Inside a track's drive hub, two 6205 ball bearings (25 × 52 × 15 mm) sit on a fixed 25 mm journal. The hub's shoulders hold the outer rings 41 mm apart, face to face. This part keeps the inner rings at the same distance while an end cap clamps them with an M12 bolt, tightened to 25 Nm, or about 10 kN. The hub turns round it with a 47 mm bore, and the inner rings' end faces reach out to about 33 mm diameter. Yearly need: 120.

Without a spacer the clamp force would pass through the balls and ruin the bearings. The part is therefore a plain tube, faced to 41 mm so that it matches the hub's shoulders.

The bore is 26 mm, which slides over the 25 mm journal without needing a fit. The outside is 30 mm, inside the 33 mm edge of the inner rings, so it can't rub on the seals or the turning outer rings.

The ends have 0.3 mm chamfers, so their faces run from 26.6 to 29.4 mm diameter. The inner rings' own corners, 1 mm at least, start the rings' faces at 27 mm, which leaves 106 mm² of contact. At 10 kN that is about 94 MPa. Corners of 1.5 mm, the most that the bearings may have, would leave 63 mm² and make it about 160 MPa, still within the 235 MPa of mild steel S235, so nothing stronger is needed. Length and square ends are what matter; the tube's surfaces stay as they come. It is zinc plated.

The part in CadQuery (millimetres):

```python
"""Drive spacer."""

import cadquery as cq

TRACK_Y = 309
SPROCKET_T = 20
HUB_NOSE = 10
HUB_TAIL = 11.5
BIG_BEARING = (25, 52, 15)
CHAIN_Y = 245
TOOTH_W = 9
HUB_Y = CHAIN_Y + TOOTH_W / 2
HUB_L = TRACK_Y - SPROCKET_T / 2 - HUB_Y

DRIVE_SPAN = (HUB_Y - HUB_TAIL, HUB_Y + HUB_L + HUB_NOSE)


def spacer_tube(bearing):
    return bearing[0] + 5, bearing[0] + 1


span = DRIVE_SPAN
bearing = BIG_BEARING

d, bore = spacer_tube(bearing)
spacer = (
    cq.Workplane("XY")
    .circle(d / 2)
    .circle(bore / 2)
    .extrude(span[1] - span[0] - 2 * bearing[2])
    .edges("%CIRCLE")
    .chamfer(0.3)
)

result = spacer
```
